Between the two soft sections of a pneumatic arm sits this joint, which seals the three air chambers of each at up to 3 bar and leads air into the lower ones. Both sections are 11.75 mm across and lie in line, with chambers inside 5.125 mm radius, parted by 0.8 mm walls at 0°, 120° and 240°, round a hub of 1.8 mm radius with a lobe of 1.5 mm radius centred 1.5 mm out on each wall. A 1.67 mm catheter passes on the axis and is glued here, and three 0.6 mm tubes arrive from above, 1.7 mm out and close beside each wall's line, and must end in the lower chambers without a kink; the yearly need is ten.

The tubes arrive inside the hub and must leave in mid-chamber, about 60° further round. A straight hole slanted at 35° does this: over the 3 mm disk and its 1.25 mm plug it moves 4.25 × tan 35° = 3.0 mm sideways, and comes out 3.6 mm from the axis. The tube needs only one 35° knee above the disk.

Three such holes through a small disk with shaped plugs on both faces would be awkward to machine from solid, so it is resin printed. The printed 0.7 mm holes then guide a 0.75 mm drill.

The plugs follow the chambers with 0.04 mm for glue and a 0.2 mm lead-in. They centre both sections and keep their chambers in line. The catheter's hole is printed at 1.75 mm, to be drilled to 1.8 mm.

CAD program (FreeCAD, mm):

```python
"""Middle disk."""

import math

import FreeCAD as App
import Part
from FreeCAD import Vector

ARM_D = 11.75
PLUG_LENGTH = 1.25  # each disk reaches so far into the chambers
OUTER_WALL = 0.75
CHAMBER_R = ARM_D / 2 - OUTER_WALL
CHAMBERS, PARTITION, CHAMBER_FILLET = 3, 0.8, 0.35
HUB_BORE, HUB_WALL = 2, 0.8  # the core backs the hub from inside
CHANNEL_D, CHANNEL_AT = 1.4, 1.5  # a side channel of the hub in line with each partition
DISK_THICK, DISK_EDGE = 3, 0.2
GLUE_GAP, PLUG_LEAD = 0.04, 0.2
CORE_HOLE = 1.75
PIPE_HOLE = 0.7
PASSAGE_AT = 1.7
CROSSING_SLANT, KNEE_R = 35, 2.5  # a lower pipe turns aside, and crosses the middle disk into its chamber
PARTITIONS = [360 * k / CHAMBERS for k in range(CHAMBERS)]
KNEE_ASIDE = KNEE_R * (1 - math.cos(math.radians(CROSSING_SLANT)))
CROSSING = App.Placement(
    Vector(PASSAGE_AT, KNEE_ASIDE / 2, 0), App.Rotation(Vector(1, 0, 0), CROSSING_SLANT)
)  # where it enters the middle disk


def point_toward(centre, radius, target):
    """The point of a circle that faces the target."""
    return centre + (target - centre).normalize() * radius


def arc(centre, start, end):
    """The shorter arc about a centre."""
    middle = point_toward(centre, (start - centre).Length, (start + end) * 0.5)
    return Part.Arc(start, middle, end).toShape()


def across(point):
    """The point mirrored in the middle line of the first chamber."""
    angle = math.radians(360 / CHAMBERS)
    c, s = math.cos(angle), math.sin(angle)
    return Vector(point.x * c + point.y * s, point.x * s - point.y * c, 0)


def chamber_section(inset=0):
    """The first air chamber, or with an inset the plug that fits it."""
    r = CHAMBER_FILLET
    outer_r = CHAMBER_R - inset
    hub_r = HUB_BORE / 2 + HUB_WALL + inset
    lobe_r = CHANNEL_D / 2 + HUB_WALL + inset
    side = PARTITION / 2 + inset
    middle = Vector(0, 0, 0)
    lobe = Vector(CHANNEL_AT, 0, 0)

    # Centres of the corner fillets: partition to outer wall, partition to lobe, lobe to hub
    at_wall = Vector(math.sqrt((outer_r - r) ** 2 - (side + r) ** 2), side + r, 0)
    at_lobe = Vector(CHANNEL_AT + math.sqrt((lobe_r + r) ** 2 - (side + r) ** 2), side + r, 0)
    x = ((hub_r + r) ** 2 - (lobe_r + r) ** 2 + CHANNEL_AT**2) / (2 * CHANNEL_AT)
    at_hub = Vector(x, math.sqrt((hub_r + r) ** 2 - x**2), 0)

    # Where the fillets meet their neighbours
    side_out = Vector(at_wall.x, side, 0)
    side_in = Vector(at_lobe.x, side, 0)
    wall_end = point_toward(middle, outer_r, at_wall)
    lobe_start = point_toward(lobe, lobe_r, at_lobe)
    lobe_end = point_toward(lobe, lobe_r, at_hub)
    hub_end = point_toward(middle, hub_r, at_hub)

    # Once around the chamber, out along one partition and back along the next
    edges = [
        Part.LineSegment(side_in, side_out).toShape(),
        arc(at_wall, side_out, wall_end),
        arc(middle, wall_end, across(wall_end)),
        arc(across(at_wall), across(wall_end), across(side_out)),
        Part.LineSegment(across(side_out), across(side_in)).toShape(),
        arc(across(at_lobe), across(side_in), across(lobe_start)),
        arc(across(lobe), across(lobe_start), across(lobe_end)),
        arc(across(at_hub), across(lobe_end), across(hub_end)),
        arc(middle, across(hub_end), hub_end),
        arc(at_hub, hub_end, lobe_end),
        arc(lobe, lobe_end, lobe_start),
        arc(at_lobe, lobe_start, side_in),
    ]
    return Part.Face(Part.Wire(edges))


def disk_blank(plugs_up, plugs_down):
    """A disk below z = 0, with the core's hole, and three plugs that centre and clock each segment."""
    section = chamber_section(GLUE_GAP)
    disk = Part.makeCylinder(ARM_D / 2, DISK_THICK, Vector(0, 0, -DISK_THICK))
    disk = disk.makeChamfer(DISK_EDGE, [e for e in disk.Edges if isinstance(e.Curve, Part.Circle)])
    disk = disk.cut(Part.makeCylinder(CORE_HOLE / 2, DISK_THICK + 2, Vector(0, 0, -DISK_THICK - 1)))
    plugs = []
    for wanted, z, way in ((plugs_up, 0, 1), (plugs_down, -DISK_THICK, -1)):
        if wanted:
            plug = section.translated(Vector(0, 0, z)).extrude(Vector(0, 0, way * PLUG_LENGTH))
            tip = z + way * PLUG_LENGTH
            plug = plug.makeChamfer(PLUG_LEAD, [e for e in plug.Edges if abs(e.CenterOfMass.z - tip) < 1e-4])
            plugs += [plug.rotated(Vector(0, 0, 0), Vector(0, 0, 1), bearing) for bearing in PARTITIONS]
    return disk.multiFuse(plugs).removeSplitter() if plugs else disk


# Three straight, slanted holes lead from the hub's side channels through the plugs of the lower chambers
disk = disk_blank(True, True)
pipe_length = 2 * DISK_THICK + PLUG_LENGTH
pipe = Part.makeCylinder(PIPE_HOLE / 2, pipe_length, Vector(0, 0, PIPE_HOLE / 2 - pipe_length))
for bearing in PARTITIONS:
    turn = App.Placement(Vector(0, 0, 0), App.Rotation(Vector(0, 0, 1), bearing))
    disk = disk.cut(pipe.transformed((turn * CROSSING).toMatrix()))

result = disk
Part.show(result)
```
